A drawer needs a stop at both ends of its travel, and must still come out for cleaning or repair. The stop sits under the drawer bottom, out of the load space.

Datum: the underside of the drawer bottom, midway between two screw pilots that lie 20 mm either side of centre. x runs rearwards; the drawer is shut.

- The pilots are for 3 mm wood screws, driven from below.
- Rear rail: front face at x 10.
- Front rail: rear face at x −220.
- Both rails reach from 6.25 to 21.25 mm below the datum. The stop may not hang lower than they do.
- Travel: 190 mm.
- Pull against the stop: 150 N.
- Volume: 2,000 a year.

One block can do both jobs if its length is what the travel leaves over. The rail faces are 230 mm apart, so 230 − 190 = 40 mm. It reaches 10 mm behind the screws and 30 ahead of them. Nothing has to be set at assembly.

The block is beech, 15 mm high. That hangs it 8.75 mm below the rails' top faces, so a little lift of the open drawer can't carry it over, and leaves 6.25 mm to the rails' underside. At 80 mm wide it meets the rail on 700 mm², and 150 N presses with only 0.2 MPa.

It is sawn from planed strip, then drilled 3.4 mm and countersunk from below. The screws pass freely and clamp it. There is no glue: take out two screws and the drawer is free.

CAD program (CadQuery, mm):

```python
"""Stop block. Its origin is on the underside, between the screws."""

import cadquery as cq

BOARD = 15  # height of the beech block, the same as the rails' thickness
BLOCK_L, BLOCK_W, BLOCK_MARGIN, BLOCK_SCREW_PITCH = 80, 40, 10, 40  # the stop under the drawer
SCREW_HEAD = 6
SCREW_CLEAR = 3.4
BLOCK_SCREWS = (-BLOCK_SCREW_PITCH / 2, BLOCK_SCREW_PITCH / 2)
FROM_FRONT = (False, True, False)

block = (
    cq.Workplane("XY", origin=(BLOCK_MARGIN - BLOCK_W, 0, 0))
    .box(BLOCK_W, BLOCK_L, BOARD, centered=FROM_FRONT)
    .faces("<Z")
    .workplane(origin=(0, 0, 0))
    .pushPoints([(0, y) for y in BLOCK_SCREWS])
    .cskHole(SCREW_CLEAR, SCREW_HEAD, 90)
)

result = block
```
